Job: closes the open top of a tow arm's beam between a plastic hood and the arm's head, so that fingers and dirt stay off the cables inside.

- Datum: y from the arm's swivel axis toward the head; z = 0 on the top edges of the beam's two side plates.
- Side plates: 8 mm thick, outer faces 140 mm apart, M4 threads on their centre lines at y = 262 and 300.
- At the height of the side plates' top edges, the hood's edge is at y = 247 over the middle 100 mm, and slants back to y = 225 at 65 mm from the middle.
- From y = 325 the side plates rise to z = 26. The head's cap starts at y = 321 with its lower edge at z = 28; the gap under it must be closed too.
- Two adhesive cable ties need a flat underside at y = 288, 16 mm left and 30 mm right of the middle.
- Load: a leaning hand. 300 a year.

Two openings meet at a right angle here: the level top of the beam and the upright gap below the cap. One bent strip closes both. I use 2 mm aluminium 5052, laser-cut and bent once with a 2 mm inside radius.

The level part starts at y = 248, 1 mm behind the middle of the hood's edge, and runs to y = 323. Where that edge slants back, a strip cut straight across leaves a corner open on each side, 12 mm wide and 18 mm long: dirt falls through it on to the cables, and a small fingertip fits. So the front corners reach forward: from y = 248 at 51 mm from the middle, the strip's edge slants to y = 229 at 64 mm, and runs straight out from there. Seen from above, that leaves a slit under 2 mm wide over the cables. At y = 323 the lip turns up, just in front of the rising side plates, and ends at z = 27. That leaves 1 mm under the cap, so the cap lifts off without touching it.

The strip is 139.6 mm wide, 0.2 mm inside each outer face, so no edge stands out beside the beam. Four 4.5 mm holes match the M4 threads. Between the side plates the underside is flat and unbroken, and both cable ties stick to it. The upturned lip stiffens the 124 mm span where a hand is likeliest to lean.

The part in build123d (millimetres):

```python
"""Beam top. The side plates' top edges, z = 0 in the brief, are at z = 326 here."""

from math import radians, sin, tan
from build123d import *

SIDES = (1, -1)
CLEAR = {3: 3.4, 4: 4.5, 5: 5.5, 6: 6.6, 8: 9.0}


def both(points):
    """The points and their mirror images across x = 0."""
    return [(s * p[0], *p[1:]) for s in SIDES for p in points]


BEAM_HALF = 70
BEAM_SIDE_T = 8
BEAM_TOP = 326
BEAM_SIDE_X = BEAM_HALF - BEAM_SIDE_T / 2
BEAM_TOP_T = 2
BEAM_TOP_YS = (262, 300)
HIGH = (Align.CENTER, Align.CENTER, Align.MAX)
CUT = Mode.SUBTRACT


def side(x):
    """The plane at x, drawn in (y, z); it extrudes toward +x."""
    return Plane.YZ.offset(x)


def spots(points, way):
    """Places on a face, with z pointing out of it: holes go in there, and screws sit there."""
    return [Location(Plane(p, z_dir=way)) for p in points]


def below(z, points):
    return spots([(x, y, z) for x, y in points], (0, 0, -1))


def bore(places, d, depth):
    with Locations(*places):
        Cylinder(d / 2, depth, align=HIGH, mode=CUT)


def rounded(corners):
    """A flat face through corners (x, y) or (x, y, radius)."""
    ends = []
    for k, c in enumerate(corners):
        p = Vector(*c[:2])
        a, b = ((Vector(*corners[i % len(corners)][:2]) - p).normalized() for i in (k - 1, k + 1))
        r, half = c[2] if len(c) > 2 else 0, radians(a.get_angle(b)) / 2
        ends.append((p + a * (r / tan(half)), p + (a + b).normalized() * (r / sin(half) - r), p + b * (r / tan(half))) if r else (p, None, p))
    edges = []
    for (start, mid, stop), following in zip(ends, ends[1:] + ends[:1]):
        edges += [Edge.make_three_point_arc(start, mid, stop)] if mid else []
        edges += [Edge.make_line(stop, following[0])] if (following[0] - stop).length > 1e-6 else []
    return Face(Wire(edges))


def profile(corners, mode=Mode.ADD):
    add(rounded(corners), mode=mode)


def strip(line, t, r):
    """The section of bent sheet that lies t thick to the left of a line, with inside radii r."""
    points = [Vector(*p) for p in line]
    normals = [Vector(0, 0, 1).cross(b - a).normalized() for a, b in zip(points, points[1:])]
    near, far = [], []
    for k, p in enumerate(points):
        a, b = normals[max(k - 1, 0)], normals[min(k, len(normals) - 1)]
        q, turn = p + (a + b) * (t / (1 + a.dot(b))), a.cross(b).Z
        radii = (0, 0) if abs(turn) < 1e-9 else (r + t, r) if turn > 0 else (r, r + t)
        near.append((p.X, p.Y, radii[0]))
        far.append((q.X, q.Y, radii[1]))
    profile(near + far[::-1])


t = BEAM_TOP_T
with BuildPart() as top:
    with BuildSketch(side(-BEAM_HALF + 0.2)):
        strip([(229, BEAM_TOP), (323, BEAM_TOP), (323, 353)], t, t)
    extrude(amount=2 * BEAM_HALF - 0.4)
    with BuildSketch(Plane.XY.offset(BEAM_TOP)):  # room for the hood, whose edge the front corners follow
        profile([(64, 229), (51, 248), (-51, 248), (-64, 229)])
    extrude(amount=t, mode=CUT)
    bore(below(BEAM_TOP, both([(BEAM_SIDE_X, y) for y in BEAM_TOP_YS])), CLEAR[4], t)

result = top.part
```
